Under the drone, a full hopper of about 25 kg hangs on two cross tubes, and each tube end is joined to a leg. Design that joint: 800 a year, one part for all four corners.

Both tubes are 20 mm outside, and their axes meet at 81°. Measured from that meeting point, the cross tube ends at 13.5 mm and has a 3.4 mm hole through it at 20 mm. The leg has a 4 mm hole right at the meeting point, for a pin. Both holes are square to the plane of the two tubes. A pipe round the cross tube starts at 40.4 mm, so you have to stop before it.

On a bad landing one joint may carry the whole hopper, 250 N along the leg. There must be no rattle, and fertiliser dust gets everywhere.

An angled tee with two bores and a clamp is awkward to machine, and 800 a year is few for a mould, so it is sintered in PA12, which also stands up to fertiliser.

The leg's sleeve is 38 mm long with a 3 mm wall. The branch leans 9° from square and is 40 mm long, which leaves 0.4 mm to the pipe and 26.5 mm of grip on the cross tube.

Friction alone shouldn't hold the hopper. A 4 mm pin goes through sleeve and leg, and 250 N on it presses the nylon with 250 / (2 x 3 x 4) = 10 MPa. An M3 bolt through the branch keeps the cross tube from pulling out.

A 1.2 mm slit runs along the branch into the sleeve, and two M3 screws in ears beside it draw both bores tight. The shape is the same on both sides of the slit, so turned over it fits the opposite corners.

CAD program (build123d, mm):

```python
"""Cross tee."""

import math
from build123d import *

CLEAR = {3: 3.4, 4: 4.5, 5: 5.5, 6: 6.6}
LEG_D = 20
SPLAY_X = 9
TEE_WALL, TEE_SLIT, TEE_EAR, TEE_EAR_H, TEE_PAD_H = 3, 1.2, 14.5, 5.5, 15
TEE_PIN = 4
CROSS_BUTT = 13.5
CROSS_TEE = dict(lean=SPLAY_X, run=38, branch=40, ears=31, bolt=20, butt=CROSS_BUTT, pinned=True)
DOWN = (Align.CENTER, Align.CENTER, Align.MAX)


def swung(x, y, degrees):
    c, s = math.cos(math.radians(degrees)), math.sin(math.radians(degrees))
    return x * c - y * s, x * s + y * c


def holes(points, d, depth, plane=Plane.XY):
    """Holes that go into the work behind the plane."""
    with Locations(*[plane.location * Pos(*p) for p in points]):
        Cylinder(d / 2, depth, align=DOWN, mode=Mode.SUBTRACT)


def level(z):
    return Plane.XY.offset(z)


def tee_bolts(lean, ears, bolt, **_):
    return [swung(side * TEE_EAR, ears, lean) for side in (-1, 1)], swung(0, bolt, lean)


def tee(lean, run, branch, ears, bolt, butt, pinned=False):
    """A tube tee, slit along its branch at z = 0: the run lies along x, and the branch leans from y."""
    r, mouth = LEG_D / 2 + TEE_WALL, Plane(Rot(0, 0, lean) * Pos(0, branch) * Rot(-90, 0, 0))
    ear_spots, bolt_spot = tee_bolts(lean, ears, bolt)
    with BuildPart() as fitting:
        Cylinder(r, run, rotation=(0, 90, 0))
        with Locations(mouth):
            Cylinder(r - 0.3, branch, align=DOWN)
        with Locations(*ear_spots):
            Cylinder(4.3, 2 * TEE_EAR_H)
        for side in (level(r), -level(-r)):
            holes([(x, y * side.y_dir.Y) for x, y in ear_spots], 6.6, r - TEE_EAR_H, side)
        with Locations(bolt_spot):
            Cylinder(4, 2 * TEE_PAD_H)
        Cylinder(LEG_D / 2, run, rotation=(0, 90, 0), mode=Mode.SUBTRACT)
        holes([(0, 0)], LEG_D, branch - butt + 0.5, mouth)
        Box(2 * run, 2 * branch, TEE_SLIT, align=(Align.CENTER, Align.MIN, Align.CENTER), mode=Mode.SUBTRACT)
        holes(ear_spots + [bolt_spot], CLEAR[3], 2 * TEE_PAD_H, level(TEE_PAD_H))
        if pinned:
            holes([(0, 0)], TEE_PIN, 2 * r, level(r))
    return fitting.part


result = tee(**CROSS_TEE)
```
